- In each finger of a prosthetic hand, a pair of flat steel links runs from the knuckle to the fingertip. At each end a 2.38 mm pin with a screw clamps the two links together, and the joint must still turn freely.
- This part sits on the pin between the two links.
- It passes through a lug with a 3.25 mm bore. The lug is 6.3 mm wide at the knuckle end (aluminium) and 6.2 mm at the fingertip end (glass-filled nylon).
- Pull of a link pair: up to 256 N, with 32 N forcing the finger open.
- The joint turns up to about 90 degrees at each grip, with little grease.
- Eight in a hand, so 3,200 a year.

The screw has to clamp hard without gripping the lug, so this sleeve takes the clamping force and is the journal as well. At 6.6 mm long it is 0.3 to 0.4 mm longer than the lugs are wide, which leaves them free whatever the screw's torque.

Outside it is 3.2 mm, a running fit in the 3.25 mm bores; inside it is 2.4 mm for the pin. The pull of 256 N over 3.2 × 6.2 mm is 13 MPa on the nylon lug, a modest pressure for a slow joint.

Glass fibre scratches soft steel. I therefore turn the sleeve in 420 stainless, harden it and grind the outside. A small chamfer at one end leads it into the lug. One size serves both ends of all four fingers.

CAD program (FreeCAD, mm):

```python
"""Link spacer. Keeps the cross links apart, and is the journal on which they turn"""

import FreeCAD as App
import Part
from FreeCAD import Vector

LEAD_IN = 0.3                          # length of the chamfer at the end that goes in first; it takes half as much off the radius
LINK_GAP = 6.6
LINK_PIN_D = 2.4
SPACER_D = 3.2


def turned(corners):
    """An outline in (radius, z), turned about z."""
    points = [Vector(r, 0, z) for r, z in corners]
    face = Part.Face(Part.makePolygon(points + points[:1]))
    return face.revolve(Vector(0, 0, 0), Vector(0, 0, 1), 360)


def make_bush(d, bore, length):
    """A plain sleeve whose end at z = length goes in first."""
    return turned([(bore / 2, 0), (d / 2, 0), (d / 2, length - LEAD_IN), (d / 2 - LEAD_IN / 2, length), (bore / 2, length)])


result = make_bush(SPACER_D, LINK_PIN_D, LINK_GAP)
Part.show(result)
```
